Design the right half of a drone arm's fairing, seen looking outward. It gives the arm and motor pod their shape and keeps weather off; a tube inside carries the lift. Six per aircraft, 600 a year. Datum: arm axis at the root face; mm outward, then up.

- Tube: 42 across, from (14, −5), rising 3.4°, 416 long.
- Root ferrule: 63.6 across, with an M3 side screw at (10, 0).
- Motor: axis at 492, 92 across, open above to 51 up. A 89.4 floor disc closes the pod below, near −8.
- Left half: meets this one on the centre plane, with a 0.15 glue line. Its outline is 66 high at the root, 46 from 200 to 355, then runs into a 114 round pod. Its pegs, 2 across and 3 long, stand at (546, 10), (546, 32), (70, 25.6), (70, −25.4) and (436, 46). Its length may differ from yours by 0.6.

With 600 wanted a year, an injection tool pays. ASA stands sun and rain, and since the tube carries the load, a 1 mm wall will do. Split on the centre plane, the half opens sideways from its mould.

Five thin saddles, at 85, 160, 260, 350 and 425 mm, locate the half on the tube with 0.2 mm for glue. They are 0.6 mm thick at the edge and drafted 0.6°.

The length difference decides the peg holes. The two at the pod's nose are round, 2.2 mm, and fix the halves to each other. The other three are slots along the arm, which let a peg move about 0.8 mm each way. The root screw's hole is a short slot too.

The melt enters at three small pads inside the wall: two under the arm's top and one in the pod's nose. Gate marks there spoil neither the outside nor the glue face. The pod is open above for the motor and has a 90 mm opening below.

CAD program (CadQuery, mm):

```python
"""Right arm half."""

import math
import cadquery as cq

ARM_L = 492  # root face to motor axis
LEAD_IN = 0.5
BOND_PLAY = 0.2
ARM_WALL = 1
ARM_BOND_LINE = 0.15
ROOT_D = 66
ROOT_SCREW_AT = 10
ARM_ROWS = [(23, 0, 33, 33), (40, 0, 31.5, 31.5), (60, 0, 29, 29), (85, 0.5, 26.5, 26.5),
            (115, 1.5, 24.5, 24.5), (160, 4, 23.5, 23.5), (200, 6, 23, 23), (240, 8.5, 23, 23), (280, 11, 23, 23), (320, 13.5, 23, 23), (355, 15.5, 23, 23),
            (388, 18, 23.5, 23.5), (412, 20, 25, 24), (429, 21.5, 29, 25.5), (443, 22.5, 35, 27), (456, 22.5, 41, 27)]
SPAR_D = 42
SPAR_L = 416
SPAR_START = (14, 0, -5)
SPAR_RISE = 3.4
RIBS, RIB_T, MOULD_DRAFT = [(85, 0.5), (160, 0.5), (260, 0.4), (350, 0.4), (425, 0.5)], 0.6, 0.6  # saddles that place each half on the spar: along the arm, and root radius
NOSE_PEGS, FAR_PEGS, PEG_SLIDE = [(546, 10), (546, 32)], [(70, 25.6), (70, -25.4), (436, 46)], 1.4  # along the arm and up
PEG_D, PEG_L, PEG_PLAY, PEG_BOSS_D = 2, 3, 0.2, 4
GATE_ROWS = (4, 12)
GATE_PAD_D = 2.2
GATE_INSET = 1.5
POD_D, POD_BOTTOM, POD_TOP, POD_BELLY_Z, POD_BELLY_R, POD_EDGE_R, POD_OPENING_D = 114, -8, 51, 21, 90, 8, 90
M3_CLEAR = 3.4


def tan(angle):
    return math.tan(math.radians(angle))


SPAR = cq.Plane(SPAR_START, (0, 1, 0), (math.cos(math.radians(SPAR_RISE)), 0, math.sin(math.radians(SPAR_RISE))))  # in the arm's frame; z runs along it from its inner end


def pod(inset):
    belly_x = POD_D / 2 - POD_BELLY_R
    belly_r = POD_BELLY_R - inset
    # centre of the rounded bottom edge, and where that round meets the belly
    edge_z = POD_BOTTOM + POD_EDGE_R
    edge_x = belly_x + math.sqrt((POD_BELLY_R - POD_EDGE_R) ** 2 - (POD_BELLY_Z - edge_z) ** 2)
    reach = belly_r / (POD_BELLY_R - POD_EDGE_R)
    meet = (belly_x + (edge_x - belly_x) * reach, POD_BELLY_Z + (edge_z - POD_BELLY_Z) * reach)
    top_x = belly_x + math.sqrt(belly_r ** 2 - (POD_TOP - POD_BELLY_Z) ** 2)

    section = cq.Workplane(cq.Plane((ARM_L, 0, 0), (0, -1, 0), (-1, 0, 0))).moveTo(0, POD_BOTTOM)
    if inset:
        section = section.lineTo(POD_OPENING_D / 2, POD_BOTTOM).lineTo(POD_OPENING_D / 2, POD_BOTTOM + inset)
    return (
        section.lineTo(edge_x, POD_BOTTOM + inset)
        .tangentArcPoint(meet, relative=False)
        .threePointArc((belly_x + belly_r, POD_BELLY_Z), (top_x, POD_TOP))
        .lineTo(0, POD_TOP)
        .close()
        .revolve(360, (0, 0), (0, 1))
    )


def arm_body(inset):
    """Arm and pod as one solid; with an inset, the room inside them, which is open at the root and above and below the pod."""
    rows = []
    for (x, z, half_w, half_h), (x0, _, w0, _) in zip(ARM_ROWS, [ARM_ROWS[1], *ARM_ROWS]):
        flare = math.hypot(1, (half_w - w0) / (x - x0)) if half_w > half_h else 1
        rows.append(cq.Wire.makeEllipse(half_w - inset * flare, half_h - inset, cq.Vector(x, 0, z), cq.Vector(1, 0, 0), cq.Vector(0, -1, 0)))
    arm = cq.Workplane(obj=cq.Solid.makeLoft(rows))
    root = cq.Solid.extrudeLinear(arm.faces("<X").val(), cq.Vector(BOND_PLAY - ARM_ROWS[0][0], 0, 0))
    return arm.union(cq.Workplane(obj=root)).union(pod(inset))


PARTING = cq.Plane.named("XZ", (0, ARM_BOND_LINE / 2, 0))  # the left half's glue face; z points to the right half
GATES = [*((x, z + half_h - ARM_WALL - GATE_INSET, 90) for x, z, _, half_h in (ARM_ROWS[row] for row in GATE_ROWS)), (ARM_L + POD_D / 2 - ARM_WALL - GATE_INSET, POD_BELLY_Z, 0)]


def left_of(plane):
    return cq.Workplane(plane).rect(3 * ARM_L, 3 * ARM_L).extrude(-POD_D)


def peg_seats(d):
    """Round at the pod's nose, and long at the far pegs."""
    far_seats = cq.Workplane(PARTING).pushPoints(FAR_PEGS).slot2D(PEG_SLIDE + d, d)
    return cq.Workplane(PARTING).pushPoints(NOSE_PEGS).circle(d / 2).add(far_seats)


def gate_pads(d):
    pads = cq.Workplane(PARTING)
    for x, z, way in GATES:
        pads = pads.add(
            cq.Workplane(PARTING)
            .transformed(rotate=(0, 0, way), offset=(x, z, 0))
            .center(GATE_INSET, 0)
            .slot2D(2 * GATE_INSET + d, d)
        )
    return pads


def drafted(outlines, d, depth, growth):
    """Runs from the glue face into the half, and grows across by that much."""
    near_wires = outlines(d).vals()
    far_wires = outlines(d + growth).translate((0, depth, 0)).vals()
    return cq.Workplane().newObject([cq.Solid.makeLoft([near, far], True) for near, far in zip(near_wires, far_wires)])


def ribbed_room():
    """The left half's room, less its saddles."""
    reach = POD_D / 2 + 5
    taper = reach * tan(MOULD_DRAFT)
    saddles = cq.Workplane("XY")
    for x, _ in RIBS:
        saddles = saddles.polyline([
            (x - RIB_T / 2, 0), (x + RIB_T / 2, 0), (x + RIB_T / 2 + taper, reach), (x - RIB_T / 2 - taper, reach),
        ]).close()
    saddles = saddles.extrude(reach, both=True)
    saddles = saddles.cut(cq.Workplane(SPAR).circle(SPAR_D / 2 + BOND_PLAY).extrude(SPAR_L))

    room = arm_body(ARM_WALL).intersect(left_of("XZ")).cut(saddles)
    for x, radius in RIBS:
        room = room.edges().filter(
            lambda e: e.geomType() == "BSPLINE" and abs(e.Center().x - x) <= 1 and e.Length() > SPAR_D
        ).fillet(radius)
    return room


def arm_room():
    """The right half's room as it would lie on the left, less the bosses for the pegs and the gate pads."""
    depth = POD_D / 2
    growth = 2 * depth * tan(MOULD_DRAFT)
    return (
        ribbed_room()
        .cut(drafted(peg_seats, PEG_BOSS_D, depth, growth))
        .cut(drafted(gate_pads, GATE_PAD_D, depth, growth))
    )


def peg_holes():
    """The holes and slots for the left half's pegs, as they would lie in the left half."""
    return drafted(peg_seats, PEG_D + PEG_PLAY, PEG_L + LEAD_IN, -PEG_PLAY)


def root_screw_slot():
    return (
        cq.Workplane("XZ", origin=(ROOT_SCREW_AT, ROOT_D / 2, 0))
        .slot2D(PEG_SLIDE / 2 + M3_CLEAR, M3_CLEAR)
        .extrude(2 * ARM_WALL, both=True)
    )


def plain_arm_half():
    return arm_body(0).intersect(left_of(PARTING)).cut(arm_room()).cut(root_screw_slot())


half = plain_arm_half().cut(peg_holes()).mirror("XZ")

result = half
```
